- First-shot core of a plastic rotor blade; a second shot of plastic covers it and gives the blade its outside. The rotor turns clockwise seen from above.
- Datum: the blade's pivot axis, x toward the tip.
- Finished blade: eye 40 mm across and 16 mm thick, bored 14 mm for bushes; tip at x = 725 mm.
- Its sections, as x: chord, thickness, pitch: 45: 38, 13 mm, 3°; 110: 74, 11.2 mm, 17°; 200: 94, 9.6 mm, 15°; 380: 80, 7.6 mm, 8.5°; 580: 62, 5 mm, 6°.
- No part of the blade may be so thick that it voids as it cools.
- At 2,300 rpm the blade pulls 8.5 kN on its pivot.
- Rain and damp.
- Eight per craft, 160,000 a year.

The core exists to split a thick blade into two thinner shots. It is moulded in PA6-GF30 and is meant for a skin of the same plastic, so the two shrink and take up water alike.

It follows the blade's own camber line and twist at 35% of the thickness. At x = 200 that leaves about 3 mm of skin on each side. Along the chord it runs from 6% to 80%, so the skin closes round both edges and no joint meets the air there.

It stops at x = 580. Beyond that the blade is 5 mm thick or less and can be one shot.

At the pivot it ends in an eye 34 mm across and 5.6 mm thick, with 3 mm of skin round its rim and 5.2 mm over each face. Both shots are thickest here, a little over the 5 mm that passes as one shot further out, so voids will come here first: saw the first blades through the eye and look. The 14 mm bore passes through the core too, so the bushes bear on both shots and the core takes its share of the 8.5 kN.

In the second mould only the core's bore can sit on a pin. With no other hold, some 570 mm of strip, thinning to 2 mm, would hang free, and the melt would push it against one wall. So the core has pads on both faces, opposite each other, that end flush with the blade's surface: 5.2 mm high on the eye, a little under 3 mm at x = 200 and about 1.5 mm at the last, x = 560. They are 4 mm square at the root, with 2° of draft, and stand in two rows, 40 mm apart along the blade from x = 40: one row at 15% of the chord, ahead of the blade's thickest line, and one at 60%, behind it, so that the narrowing mould also keeps the core from swinging round its pin toward an edge.

The eye has two pairs, just outboard of the bore: clear of the bushes' 20 mm flanges, and out of the eye's sides, which carry the pull. Each pair makes a lump in the core some 7 mm through, so put the saw through one of them. The skin has a hole round every pad, which its designer is asked to draw. The pads' tips show in the blade's surface, and there alone the joint meets the air.

The model, in build123d:

```python
"""Clockwise core."""

import math
from build123d import *

def tan(degrees):
    return math.tan(math.radians(degrees))


UP = (0, 0, 1)
CUT = Mode.SUBTRACT
ASIDE = Mode.PRIVATE
ROTOR_D = 1575
PIVOT_R = 62
ROOT_H = 16
EYE_D = 14
BLADE_NECK = 30
CORE_SPAN, CORE_SHARE, CORE_END, CORE_EYE_D = (0.06, 0.8), 0.35, 580, 34  # from and to along the chord, share of the thickness, last station
BLADE_ROWS = [(24, 18, 36, 13, 0, 0), (45, 18, 38, 13, 3, 0), (75, 22, 50, 12.4, 12, 1), (110, 29, 74, 11.2, 17, 3), (150, 34, 91, 10.2, 17, 4), (200, 35, 94, 9.6, 15, 5),
              (280, 33, 89, 8.8, 11.5, 6), (380, 30, 80, 7.6, 8.5, 7), (480, 27, 71, 6.4, 7, 9), (580, 23, 62, 5, 6, 11), (660, 20, 54, 3.6, 5, 13), (700, 16, 48, 3, 5, 14),
              (ROTOR_D / 2 - PIVOT_R, 2, 33, 2.4, 5, 13)]
BLADE_CAMBER, TRAILING_EDGE = 0.035, 1
PAD_W, PAD_DRAFT, PAD_STEP, PAD_ROWS = 4, 2, 40, (0.15, 0.6)  # rows along the chord, ahead of the thickest line and behind it
EYE_PADS = [(13, 5), (13, -5)]  # outboard of the bore, clear of the bushes' flanges


def outline(points, r=0, plane=Plane.XY):
    """A polygon on a plane, its corners rounded."""
    points = [tuple(p)[:2] for p in points]
    if sum(a[0] * b[1] - b[0] * a[1] for a, b in zip(points, points[1:] + points[:1])) < 0:
        points.reverse()
    with BuildSketch(plane, mode=ASIDE) as sketch:
        Polygon(*points, align=None)
        if r:
            fillet(sketch.vertices(), r)
    return sketch.sketch


def oblong(x0, x1, y0, y1, r=0, plane=Plane.XY):
    return outline([(x0, y0), (x1, y0), (x1, y1), (x0, y1)], r, plane)


def pin(at, d, length, along=UP, draft=0):
    """A round solid, d across at its root, that narrows by its draft."""
    plane = Plane(Vector(at), z_dir=Vector(along))
    return Solid.make_cone(d / 2, d / 2 - length * tan(draft), length, plane) if draft else Solid.make_cylinder(d / 2, length, plane)


def block(x0, x1, y0, y1, z0, z1):
    (x0, x1), (y0, y1), (z0, z1) = sorted((x0, x1)), sorted((y0, y1)), sorted((z0, z1))
    return Solid.make_box(x1 - x0, y1 - y0, z1 - z0, Plane((x0, y0, z0)))


def drafted(sketch, height, draft=0):
    """A sketch drawn up (or down), narrowing by its draft."""
    face = sketch.faces()[0] if height > 0 else -sketch.faces()[0]
    way = face.normal_at() * abs(height)
    return Solid.extrude_taper(face, way, draft) if draft else Solid.extrude(face, way)


def parted(sketch, height, draft):
    """A sketch on the parting plane, drawn both ways."""
    return drafted(sketch, height, draft).fuse(drafted(sketch, -height, draft))


def blade_point(row, along, side, hand, core=False):
    """A point of a NACA four-digit section: along the chord from 0 to 1, on its back (1), camber line (0) or face (-1)."""
    x, lead, chord, thick, angle, rise = row
    share, (start, end) = (CORE_SHARE, CORE_SPAN) if core else (1, (0, 1))
    half = 5 * share * thick * (0.2969 * math.sqrt(along) - 0.126 * along - 0.3516 * along**2 + 0.2843 * along**3 - 0.1036 * along**4) + along * TRAILING_EDGE / 2
    along = start + along * (end - start)
    camber = 4 * BLADE_CAMBER * chord * along * (1 - along) * min(angle / 5, 1)
    p = Vector(x, lead - along * chord, camber + side * half).rotate(Axis.X, angle)
    return Vector(x, hand * p.Y, p.Z + rise)


def blade_section(row, hand, core=False):
    stations = (0.012, 0.05, 0.12, 0.25, 0.45, 0.7, 1)
    points = [blade_point(row, a, side, hand, core) for a, side in [*[(a, 1) for a in reversed(stations)], (0, 0), *[(a, -1) for a in stations]]]
    return Wire([Edge.make_spline(points, parameters=list(range(len(points)))), Edge.make_line(points[-1], points[0])])


def blade_bore():
    return pin((0, 0, -ROOT_H / 2), EYE_D, ROOT_H)


def row_at(x):
    """The blade's section at x, between two stations."""
    a, b = next((a, b) for a, b in zip(BLADE_ROWS, BLADE_ROWS[1:]) if x < b[0])
    return [p + (q - p) * (x - a[0]) / (b[0] - a[0]) for p, q in zip(a, b)]


def core_pads(hand):
    """Square posts, each a pair of pads in one piece. They hold the core in the middle of the second mould, and end flush with the blade's surface."""
    half = PAD_W / 2
    post = lambda x, y, z: parted(oblong(x - half, x + half, y - half, y + half, 0, Plane.XY.offset(z)), ROOT_H / 2, PAD_DRAFT)
    outside = Solid.make_loft([blade_section(row, hand) for row in BLADE_ROWS])
    places = [blade_point(row_at(x), along, 0, hand) for x in range(PAD_STEP, CORE_END, PAD_STEP) for along in PAD_ROWS]
    return [*[post(x, y, 0) for x, y in EYE_PADS], *[post(p.X, p.Y, p.Z) & outside for p in places]]


hand = -1
as_room = False

with BuildPart(mode=ASIDE) as core:
    with BuildSketch(mode=ASIDE) as eye:
        Circle(CORE_EYE_D / 2)
        add(oblong(0, BLADE_NECK - 2, -CORE_EYE_D / 2, CORE_EYE_D / 2))
    add(parted(eye.sketch, CORE_SHARE * ROOT_H / 2, 4))
    add(Solid.make_loft([blade_section(row, hand, True) for row in BLADE_ROWS if row[0] <= CORE_END], ruled=True))
    add(core_pads(hand))
    if as_room:
        add(block(-0.2 - CORE_EYE_D / 2, -EYE_D, -1.3, 1.3, -0.9, 0.9))
    else:
        add(blade_bore(), mode=CUT)

result = core.part
```
